This is one long edge of the welded deck of a towed clay thrower. It ties the cross members together and keeps the gear on the floor.

Datum: the deck's front outer bottom corner.
- The deck is 1,020 mm long and 490 mm wide outside. A matching edge member meets this one at each end, at a square corner.
- Seven cross members, 40 mm wide, end 20 mm in from the outer face with their tops 3 mm up. Their centres lie at 75, 150, 250, 325, 525, 725 and 925 mm.
- A 3 mm mesh floor rests at 3 mm height and is welded down.
- A 3 mm thick rail support stands flush with the outer face, 45 mm up.
- The axles hang from the members at 150, 250, 725 and 925 mm. Half of a 450 N load may rest on this edge midway between 250 and 725.
- Outdoors, wet and muddy; 2,000 a year.

The edge has to carry the floor, stop gear sliding off and offer a narrow top for the rail support. One angle does all three: a 20 mm flat leg under the mesh and a 45 mm upright leg, both 3 mm thick.

With 225 N in the middle of the 475 mm between axle members, the bending moment is 225 × 475/4 = 26.7 N m. The section modulus is about 1,385 mm³, so the stress is 19 MPa. S355 leaves plenty for knocks.

The bar is sawn to 1,020 mm with a 45° mitre at each end. The corner then closes with both legs continuous, and no open end is left to catch a leg or hold mud. There are no holes, because every neighbour is welded on. The coat goes on after welding.

The part in CadQuery (millimetres):

```python
"""Deck side."""

import cadquery as cq

DECK_L = 1020
RIM_H, RIM_W, RIM_T = 45, 20, 3

length = DECK_L

profile = [(0, 0), (RIM_W, 0), (RIM_W, RIM_T), (RIM_T, RIM_T), (RIM_T, RIM_H), (0, RIM_H)]

# Plan of the bar, mitred at 45 degrees at both ends
plan = (
    cq.Workplane("XY")
    .polyline([(0, 0), (length, 0), (length - RIM_W, RIM_W), (RIM_W, RIM_W)])
    .close()
    .extrude(RIM_H)
)

result = cq.Workplane("YZ").polyline(profile).close().extrude(length).intersect(plan)
```
